The rear end of a pump motor needs closing, and its rear bearing needs a seat. Stations run outward from the frame's rear face, in mm.
- Frame: bore 140, outside 152.
- Four M6 tie bolts on a 177 circle at 45°, with 12 mm washers, each pulling 2.5 kN.
- Ball bearing: 47 diameter, -4 to 10, free to slide; a wave washer needs 2 mm behind it and pushes with 115 N.
- Lip seal: 32 diameter, 13 to 20, on a 19 mm shaft.
- Fan: starts at 27.
- Fan cover: inside radius 94.8, four radial M4 screws at station 4.25, at 40°, 130°, 220° and 310°.
- Outdoors, splashed; 4,000 a year.

At 4,000 a year a die casting in A380 gives thin, ribbed walls, and only the seats and holes need machining.

A 139.96 mm pilot enters the frame by 4 mm and centres the bearing. Its seat ends at station 12, which leaves the 2 mm for the wave washer. The lip seal's seat follows directly behind.

The wall is a dish about 4 mm thick. Four ears, 8.5 mm thick, reach out to the tie bolts. Two ribs run from each ear to the hub and lead the bolt's pull there, past the thin dish. They stand 12.8 mm apart at the ear's face, so the washer fits between them.

The ears end at 94.7 mm radius, just inside the cover, and take its M4 threads. The 5° offset from the tie bolts leaves 2.4 mm of metal between the holes.

The part in CadQuery (millimetres):

```python
"""Rear shield."""

from math import cos, radians, sin
import cadquery as cq

PILOT_PLAY = 0.04
LEAD_IN, LEAD_IN_RISE = 2, 0.75  # 20 degrees, where a seal goes on or in
FRAME_X = 120
TIE_R = 88.5
REAR_BEARING = dict(outside=47, width=14, x=296)  # ISO 15, 6204
REAR_LIP = dict(outside=32, width=7, x=313)  # ISO 6194
WAVE_ROOM = 2
STATOR_D = 140
FRAME_L = 180
COLLAR_R = 76
M4_TAP = 9.5
M4_DRILL = 11.5
EAR_T, EAR_RIB_H, EAR_RIB_PITCH, TIE_HOLE, REAR_THROAT = 8.5, 22, 17.8, 6.6, 24
COVER_SCREW_ANGLE = 40
COVER_R = 96.3
COVER_T = 1.5
REAR_X, COVER_SCREW_X, EAR_R = FRAME_X + FRAME_L, EAR_T / 2, COVER_R - COVER_T - 0.1


def polar(radius, angle):
    return radius * cos(radians(angle)), radius * sin(radians(angle))


def outline(points):
    """A polygon; a third number rounds that corner."""
    wire = cq.Wire.makePolygon([cq.Vector(*p[:2]) for p in points], close=True)
    for u, v, radius in (p for p in points if len(p) == 3):
        corner = min(wire.Vertices(), key=lambda vertex: (vertex.Center() - cq.Vector(u, v)).Length)
        wire = wire.fillet2D(radius, [corner])
    return wire


def turn(points):
    """Revolves (station, radius) points about the X axis."""
    return cq.Workplane("XY").add(outline(points)).toPending().revolve(360, (0, 0), (1, 0))


def steps(start, *lengths):
    """The half section of a stepped shaft or bore, from (diameter, end) pairs."""
    points = [(start, 0)]
    for diameter, end in lengths:
        points += [(points[-1][0], diameter / 2), (end, diameter / 2)]
    return points + [(points[-1][0], 0)]


def lead_in(x, diameter, share=1.0):
    """The cutter for the mouth of a bore that runs from station x."""
    r, rise, length = diameter / 2, share * LEAD_IN_RISE, share * LEAD_IN
    return turn([(x, r + rise), (x + 2 * length, r - rise), (x, r - rise)])


def cover_screw_seats(x, radius):
    return [
        cq.Plane(origin=(x, *polar(radius, angle)), xDir=(1, 0, 0), normal=(0, *polar(1, angle)))
        for angle in range(COVER_SCREW_ANGLE, 360, 90)
    ]


def rear_shield_body(ear_r=EAR_R):
    """A dish with four ears for the tie bolts and the cover screws; two ribs lead each bolt's pull to the hub"""
    pilot = (STATOR_D - PILOT_PLAY) / 2
    ribs = (
        cq.Workplane("YZ")
        .pushPoints([(55, -EAR_RIB_PITCH / 2), (55, EAR_RIB_PITCH / 2)])
        .rect(80, 5.6)
        .extrude(EAR_RIB_H + 1, taper=2)
        .intersect(turn([(12, 20), (18, 20), (EAR_RIB_H, 45), (EAR_RIB_H, 80), (EAR_T + 3, EAR_R - 2),
                         (EAR_T - 1, EAR_R - 1.5), (EAR_T - 1, 63), (12, 58)]))
    )
    ear = (
        cq.Workplane("YZ")
        .polyline([(TIE_R - 24, -16), (TIE_R + 12, -14), (TIE_R + 12, 14), (TIE_R - 24, 16)])
        .close()
        .extrude(EAR_T, taper=2)
        .intersect(turn(steps(0, (2 * ear_r, 12))))
    )
    arm = ear.union(ribs)
    body = turn([(-5, 0), (-5, 28), (9.5, 29, 2), (9.5, 58, 3), (2, 66, 3), (-4, 66.5), (-4, pilot - 0.8), (-3.2, pilot), (0, pilot), (0, COLLAR_R),
                 (4, COLLAR_R - 0.3, 1), (4.5, 69.5, 1.5), (13.5, 59, 4), (13.5, 30, 1.5), (16, 28, 1.5), (16, 21.5, 1), (23, 21, 1), (23, 0)])
    for angle in range(45, 360, 90):
        body = body.union(arm.rotate((0, 0, 0), (1, 0, 0), angle))
    return body


floor = REAR_BEARING["x"] + REAR_BEARING["width"] + WAVE_ROOM - REAR_X
seat = REAR_LIP["x"] + REAR_LIP["width"] - REAR_X

shield = rear_shield_body().cut(
    turn(steps(-6, (REAR_BEARING["outside"], floor), (REAR_LIP["outside"], seat), (REAR_THROAT, 24)))
)
shield = shield.faces("<X").edges(cq.selectors.RadiusNthSelector(0)).chamfer(0.8)
shield = shield.cut(lead_in(floor, REAR_LIP["outside"], share=0.5))
shield = shield.cut(
    cq.Workplane("YZ").polarArray(TIE_R, 45, 360, 4).circle(TIE_HOLE / 2).extrude(EAR_T)
)
for plane in cover_screw_seats(COVER_SCREW_X, EAR_R):
    shield = shield.cut(cq.Workplane(plane).circle(4 / 2).extrude(-M4_TAP))
    shield = shield.cut(cq.Workplane(plane).circle(3.3 / 2).extrude(-M4_DRILL))

result = shield
```
